A suction bar picks up a strip of thin adhesive film, 12 mm wide and 260 mm long, and presses it on a printed sheet with 60 N. This part is the soft face between bar and film. Measured along the strip from its cut end, a knife stands up to 3 mm and a pair of gripping jaws begins at 253.5 mm; both are still there when the bar comes down. The bar's face is 24 mm wide. It has 13 suction holes of 1.5 mm, 19 mm apart, the middle one 128 mm from the cut end. The film must not be marked. One is fitted per machine, 20 a year.

The pad has to even out small errors between bar and sheet, so I choose silicone sponge, 3 mm thick. On the 12 mm film, 60 N over 246 mm is only 0.02 MPa, which squeezes it by an estimated 0.25 mm.

Its length follows from what stands at the ends. From 5 to 251 mm it clears the knife by 2 mm and the jaws by 2.5 mm, and only short ends of film stay unsupported. At 16 mm it is wider than the film by 2 mm on each side, so a strip that sits slightly off still lies fully on sponge.

The 13 holes repeat the bar's pitch but are 3 mm wide. That leaves 0.75 mm all round for gluing error before sponge covers a suction hole. A laser cuts outline and holes from sheet in one go; for 20 a year a cutting die would not pay.

The model, in build123d:

```python
"""Bar pad. The origin is its middle, 128 mm from the strip's cut end, which lies toward +Y."""

from types import SimpleNamespace as Sizes
from build123d import *

def span(middle, size):
    return middle - size / 2, middle + size / 2


class Room:
    """The box that a piece or a feature takes in the machine."""

    def __init__(self, xs, ys, zs):
        self.xs, self.ys, self.zs = (tuple(sorted(pair)) for pair in (xs, ys, zs))
        (self.x0, self.x1), (self.y0, self.y1), (self.z0, self.z1) = self.xs, self.ys, self.zs
        self.x, self.y, self.z = (sum(pair) / 2 for pair in (xs, ys, zs))
        self.size = self.dx, self.dy, self.dz = self.x1 - self.x0, self.y1 - self.y0, self.z1 - self.z0
        self.at = Pos(self.x, self.y, self.z)

    def but(self, xs=None, ys=None, zs=None):
        return Room(xs or self.xs, ys or self.ys, zs or self.zs)


SHEET_L, SHEET_W, SHEET_T = 500, 300, 0.3
LINE_Y = -70  # middle of the sheets' path
SHUTTLE_X = -590
VACUUM_TABLE = Room(span(SHUTTLE_X, SHEET_L + 20), span(LINE_Y, SHEET_W + 20), (1212, 1230))
SUCTION_HOLE = 1.5
HEAD_X = -540
FILM_L, CUT_Y, FILM_X = 260, 55, HEAD_X + 160  # the strip leaves the sheet's rear margin free for its marks
BAR_STOWED = 10
CUP_LIP_Z = VACUUM_TABLE.z1 + SHEET_T + 2.5
BAR_PAD = Room(span(FILM_X, 16), (CUT_Y - FILM_L + 9, CUT_Y - 5), (CUP_LIP_Z + BAR_STOWED, CUP_LIP_Z + BAR_STOWED + 3))  # silicone sponge: 60 N squeeze it by 0.25
BAR_CHAMBER = Sizes(w=8, l=236, floor=5, pitch=19, holes=13, port=80, screws=(16, (110, 220)))
CUT = Mode.SUBTRACT
ON_Z = (Align.CENTER, Align.CENTER, Align.MIN)


def rod(d, z0, z1, at=((0, 0),), mode=Mode.ADD):
    with Locations(*[(x, y, min(z0, z1)) for x, y in at]):
        Cylinder(d / 2, abs(z1 - z0), align=ON_Z, mode=mode)


BAR_HOLES = [(0, (k - BAR_CHAMBER.holes // 2) * BAR_CHAMBER.pitch) for k in range(BAR_CHAMBER.holes)]

with BuildPart() as pad:
    Box(*BAR_PAD.size)
    rod(2 * SUCTION_HOLE, *span(0, BAR_PAD.dz), BAR_HOLES, CUT)

result = pad.part
```
